Design the cover that shuts a rotary vacuum joint round a 39 mm shaft and houses its upper lip seal.

Heights are from the floor of the recess it sits in:

- Recess 62.5 mm across and 2.5 deep, with six M2.5 threads on a 55 mm circle.
- Below it a 46 mm bore, whose mouth is widened to 48.6 for a depth of 0.8, for an O-ring 46 x 1.
- A spacer ring's top face at -1.2, once the cover has pressed the ring down by 0.1 on the lower seal's flange. The upper seal stands on it: flange 45.6 x 0.5, body 42 across, 2.1 high in all.
- The flange must be squeezed by 0.1 mm, so that the seal can't turn with the shaft.
- A turning disc runs 1 mm above the recess's rim and may come 0.6 lower.
- Vacuum inside is -80 kPa.

Nothing may rise above the recess, as the disc can come within 0.4 mm of its rim. The flange is therefore 2.5 mm thick, flush, with six countersunk M2.5 screws.

Below it a spigot of 45.94 mm reaches down 0.8 mm. With both seals' flanges left free, the spacer ring's top would stand at -1.1 and the upper flange would reach -0.6. This foot takes up the 0.2 mm between, which the two like flanges share, so each is squeezed by the 0.1 mm asked. The same spigot fills the O-ring's inside, and the flange presses the 1 mm cord into its 0.8 mm seat, a squeeze of 20%.

The seal's body stands in a 42 mm bore that ends 1.2 mm up, 0.3 mm above the seal, so only the flange is gripped and the lips stay free. Above that the bore closes to 39.4 mm, 0.2 mm off the shaft. Spigot, flange and seal seat are turned in one chucking from 6061-T6.

CAD program (CadQuery, mm):

```python
"""Gland ring: the cover. It houses the upper seal; screwed down, its spigot nips that seal's flange and, through the spacer ring, the lower seal's."""

import cadquery as cq

CLEAR = {2: 2.4, 2.5: 2.9, 3: 3.4, 4: 4.5, 5: 5.5, 6: 6.6, 8: 9}
HUB_PLAY = 0.06
YOKE_Z = 54
YOKE_T = 17.5
GALLERY_Z = 66
SEAL_STEP = 3
SEAL_D = 39
GLAND_D, GLAND_W, GLAND_BORE = 42, 2.4, SEAL_D + 0.4
SEAL_FLANGE_T = 0.5
SEAL_NIP = 0.1
LANTERN_D = 46
LANTERN_H = 2 * SEAL_STEP - GLAND_W
NIP_H = LANTERN_H / 2 + SEAL_FLANGE_T - SEAL_NIP  # from the middle of the spacer ring's height up to the spigot's foot
GLAND_RING_D = 62
GLAND_RING_T = 2.5
GLAND_PCD = 55
GLAND_RING_Z = YOKE_Z + YOKE_T - GLAND_RING_T


def profile(*corners):
    """Half the section of a turned piece, from (diameter, z) corners."""
    return cq.Workplane("XZ").polyline([(d / 2, z) for d, z in corners]).close()


def countersink(body, m):
    """For ISO 10642 heads."""
    return body.cskHole(CLEAR[m], 2 * 1.12 * m, 90)


spigot, foot, roof = LANTERN_D - HUB_PLAY, GALLERY_Z + NIP_H - GLAND_RING_Z, GALLERY_Z + LANTERN_H / 2 + GLAND_W - GLAND_RING_Z
gland = profile((GLAND_D + 0.5, foot), (spigot, foot), (spigot, 0), (GLAND_RING_D, 0), (GLAND_RING_D, GLAND_RING_T), (GLAND_BORE, GLAND_RING_T), (GLAND_BORE, roof),
                (GLAND_D, roof), (GLAND_D, foot + 0.5)).revolve(360, (0, 0, 0), (0, 1, 0))
gland = countersink(gland.faces(">Z").workplane(origin=(0, 0, GLAND_RING_T)).polarArray(GLAND_PCD / 2, 0, 360, 6), 2.5)

result = gland
```
